This is the air cylinder and mounting block of a small two-jaw gripper. Datum: middle of the rear face, x forward, y through the thickness, z across the width.
- A sealed piston of 264 mm² net area runs in a 20 mm bore, at 8 bar at most and under 0.5 m/s.
- Rear cover: 19.96 mm plug to x = 8.5, then a 16 mm nose to 11.5. M3 screws at (y, z) = (6, ±13.5) and (-6.5, ±14).
- Front flange: plate 24 × 25.3 × 5 mm, flush at x = 45. Plug back to x = 34.7, 16 mm nose to 32.5. M3 screws at (8.6, 9.3) and (-8.6, -9.3).
- O-rings on both plugs stand 20.6 mm across before entry.
- Carrier on either wide face: two M5 screws, or M4 screws right through, 30 mm apart; two 4 mm dowels 18 mm apart on the same line.
- Two M5 air fittings on a narrow face.
- Room 60 × 30 mm. Light weight matters. 1,000 a year.

Low weight and 8 bar point to aluminium 6061, milled from flat bar and anodised. A section of 40 × 24 mm leaves 2 mm of wall beside the bore, stressed at 0.8 × 10 / 2 = 4 MPa.

The mounting threads pass beside the bore, 15 mm off its axis, with 2.5 mm between. They are tapped from both faces, and their 4.2 mm core lets an M4 screw through. Dowel holes are only 3.3 mm deep, because they lie over the bore and leave 0.8 mm.

The ports stand at x = 10 and 34, over the two noses, so air enters the ring-shaped room round them. A 1 mm drilling from each chokes the exhaust and holds the piston's steady speed to about 0.47 m/s. Both bore mouths open to 21 mm by a 20° cone, so the 20.6 mm rings enter without being cut. Honing comes after all drilling and takes the burrs off the air holes.

CAD program (CadQuery, mm):

```python
"""Body. The cylinder. Origin: the middle of the rear face."""

import math
import cadquery as cq

WIDTH, THICK = 40, 24
EDGE = 1  # chamfer of the long edges
BORE = 20
PITCH = {3: 0.5, 4: 0.7, 5: 0.8, 6: 1.0}  # ISO metric coarse threads
MOUTH = 0.5  # a countersink is so much wider than its hole
SEAL_LEAD = 20  # angle of the lead-ins that a seal passes
REAM_STOCK, REAM_ROOM = 0.2, 0.55  # a reamer's pilot hole is so much narrower and deeper
M3 = 3
BODY_L, BODY_BREAK = 45, 0.3
RECESS_W, FLANGE_T = 25.5, 5
MOUNT_X, MOUNT_PITCH = 25, 30  # mounting face: 2 x M5 and 2 x 4 H7 in one row
MOUNT_M, MOUNT_DEPTH = 5, 10  # tapped from both faces, clear for M4 right through
DOWEL_D = 4
DOWEL_PITCH = 18
DOWEL_IN = 3.3
PORT_X = (10, 34)  # air ports in the lower face, opening and shutting
PORT_M, PORT_DEPTH = 5, 5  # M5 x 0.8 for push-in fittings
PORT_WAY = 1  # a fixed throttle, which keeps the piston under 0.5 m/s at its stops
BORE_MOUTH = 21  # wider than the fitted O-rings, which stand at 20.6
BODY_TAP = 7  # depth of the M3 threads in both ends
FLANGE_SCREWS = [(8.6, 9.3), (-8.6, -9.3)]  # y, z
COVER_SCREWS = [(6, 13.5), (6, -13.5)]  # y, z
HOLDER_SCREWS = [(-6.5, 14), (-6.5, -14)]  # y, z
FLANGE_X = BODY_L - FLANGE_T
SEAL_RISE = math.tan(math.radians(SEAL_LEAD))


def facing(way, origin, x_dir):
    """A workplane on a face that looks along way."""
    return cq.Workplane(cq.Plane(origin=origin, xDir=x_dir, normal=way))


def drilled(part, face, points, d, depth):
    """Holes down from the points on a face, countersunk."""
    return part.copyWorkplane(face).pushPoints(points).cskHole(d, d + MOUTH, 90, depth)


def reamed(part, face, points, d, depth):
    """Blind H7 holes with their pilot holes."""
    part = drilled(part, face, points, d, depth)
    return part.pushPoints(points).hole(d - REAM_STOCK, depth + REAM_ROOM)


def core_depth(depth, pitch):
    return depth + 2.5 * pitch


def tapped(part, face, points, d, depth):
    """Blind threads with their core holes."""
    pitch = PITCH[d]
    part = drilled(part, face, points, d, depth)
    return part.pushPoints(points).hole(d - pitch, core_depth(depth, pitch))


BORE_LEAD = (BORE_MOUTH - BORE) / 2 / SEAL_RISE
BODY_BORE = [(0, BORE_MOUTH), (BORE_LEAD, BORE), (FLANGE_X - BORE_LEAD, BORE), (FLANGE_X, BORE_MOUTH)]

body = (
    cq.Workplane("XY")
    .box(BODY_L, THICK, WIDTH, centered=(False, True, True))
    .edges("|X")
    .chamfer(EDGE)
    .faces("|X")
    .edges()
    .chamfer(BODY_BREAK)
)
body = body.cut(cq.Workplane("XY", origin=(BODY_L, 0, 0)).box(2 * FLANGE_T, THICK, RECESS_W))

bore = (
    cq.Workplane("XY")
    .polyline([(0, 0)] + [(x, d / 2) for x, d in BODY_BORE] + [(FLANGE_X, 0)])
    .close()
    .revolve(360, (0, 0, 0), (1, 0, 0))
)
body = body.cut(bore)

mounts = [(k * MOUNT_PITCH / 2, 0) for k in (-1, 1)]
dowels = [(k * DOWEL_PITCH / 2, 0) for k in (-1, 1)]
for side in (-1, 1):
    face = facing((0, side, 0), (MOUNT_X, side * THICK / 2, 0), (0, 0, 1))
    body = drilled(body, face, mounts, MOUNT_M, MOUNT_DEPTH)
    body = reamed(body, face, dowels, DOWEL_D, DOWEL_IN)
body = body.pushPoints(mounts).hole(MOUNT_M - PITCH[MOUNT_M])

ports = [(x, 0) for x in PORT_X]
lower = facing((0, 0, -1), (0, 0, -WIDTH / 2), (1, 0, 0))
body = tapped(body, lower, ports, PORT_M, PORT_DEPTH)
body = body.pushPoints(ports).hole(PORT_WAY, WIDTH / 2)

front = facing((1, 0, 0), (FLANGE_X, 0, 0), (0, 1, 0))
body = tapped(body, front, FLANGE_SCREWS, M3, BODY_TAP)

rear = facing((-1, 0, 0), (0, 0, 0), (0, 0, 1))  # its axes are z, y
body = tapped(body, rear, [(z, y) for y, z in COVER_SCREWS + HOLDER_SCREWS], M3, BODY_TAP)

result = body
```
